Turn a camera head about its neck at a third of the motor's speed. The gear sits on a hollow spindle in a greased, sealed room; 60 a year.

Distances run along the axis from the rear face of the neck's ball bearing:
- Spindle seat: 18 mm, with a 2 mm wide key, 6 mm long, that stands 0.8 mm proud.
- The gear is held between the bearing and a circlip at 7 mm. It may touch only the bearing's inner ring, which is 23.8 mm across.
- The steel pinion has 18 teeth, module 0.5, 20°. It spans 2.2 to 7.2 mm, 18.0 mm off the axis.
- The housing leaves a radius of 16.5 mm.

A slipping ring limits the pinion's torque to 0.25 N m. The head turns without end, in both directions.

Three to one on 18 teeth makes 54, and (18 + 54) × 0.5 / 2 = 18 mm confirms the centre distance. The tip diameter is 28 mm, 2.5 mm clear of the housing all round.

Brass runs quietly on a steel pinion with little grease and hobs easily.

- The toothed rim is 4 mm wide and lies against the circlip, at 3 to 7 mm, within the pinion's span.
- Tooth force is at most 250 / 4.5 = 56 N, which gives 56 / (4 × 0.5 × 0.41) = 68 MPa.
- A hub, 3 mm long, fills the gap to the bearing. At 22.4 mm across it presses on the inner ring only.
- The keyway goes right through, 1 mm deep, so it can be broached. It leaves 1.2 mm of hub above it and 2.9 mm under the teeth.

The part in CadQuery (millimetres):

```python
"""Neck gear; z = 0 is its face at the circlip, and z runs toward the bearing, whose rear face is at z = 7."""

import math
import cadquery as cq

LEFT, RIGHT = -1, 1
LEAD_IN = 0.3  # chamfer at seats and shaft ends
NECK_KEY = (2, 6, 1.2, 1)
FINE_M = 0.5
FINE_PLAY = 0.05
NECK_TEETH = 54
NECK_GEAR_BORE = 18
NECK_GEAR_L = 7
NECK_GEAR_W = 4
NECK_GEAR_HUB = (22.4, NECK_GEAR_L - NECK_GEAR_W)  # diameter, length


def keyway(key, d):
    """A keyway right through a hub, on the +x side."""
    return cq.Workplane("XY").box(d / 2 + key[3], key[0], 100, centered=(False, True, True))


def tooth_angle(m, teeth, play, r):
    """Half the angle that an involute tooth of 20 degrees takes at radius r."""
    base = m * teeth / 2 * math.cos(math.radians(20))
    involute = lambda a: math.tan(a) - a
    return (math.pi / 2 - play / m) / teeth + involute(math.radians(20)) - involute(math.acos(min(base / r, 1)))


def toothed(m, teeth, play):
    """The outline of a spur gear with a tooth on +x."""
    tip, root = tip_d(m, teeth) / 2, m * (teeth / 2 - 1.25)
    middle = (root + tip) / 2

    def at(r, side, k):
        a = 2 * math.pi * k / teeth + side * tooth_angle(m, teeth, play, r)
        return r * math.cos(a), r * math.sin(a)

    outline = cq.Workplane("XY").moveTo(*at(root, LEFT, 0))
    for k in range(teeth):
        if k > 0:
            outline = outline.lineTo(*at(root, LEFT, k))
        outline = (
            outline.threePointArc(at(middle, LEFT, k), at(tip, LEFT, k))
            .lineTo(*at(tip, RIGHT, k))
            .threePointArc(at(middle, RIGHT, k), at(root, RIGHT, k))
        )
    return outline.close()


def tip_d(m, teeth):
    return m * (teeth + 2)


def spur_gear(m, teeth, play, width, bore, hub):
    """A gear from z = 0 to width; hub: (diameter, length) on top of it."""
    return (
        toothed(m, teeth, play)
        .extrude(width)
        .faces(">Z")
        .workplane(origin=(0, 0, 0))
        .circle(hub[0] / 2)
        .extrude(hub[1])
        .faces(">Z")
        .workplane(origin=(0, 0, 0))
        .hole(bore)
        .faces(">Z")
        .edges(cq.selectors.RadiusNthSelector(0))
        .chamfer(LEAD_IN)
    )


def make_neck_gear():
    gear = spur_gear(FINE_M, NECK_TEETH, FINE_PLAY, NECK_GEAR_W, NECK_GEAR_BORE, NECK_GEAR_HUB)
    return gear.cut(keyway(NECK_KEY, NECK_GEAR_BORE))


result = make_neck_gear()
```
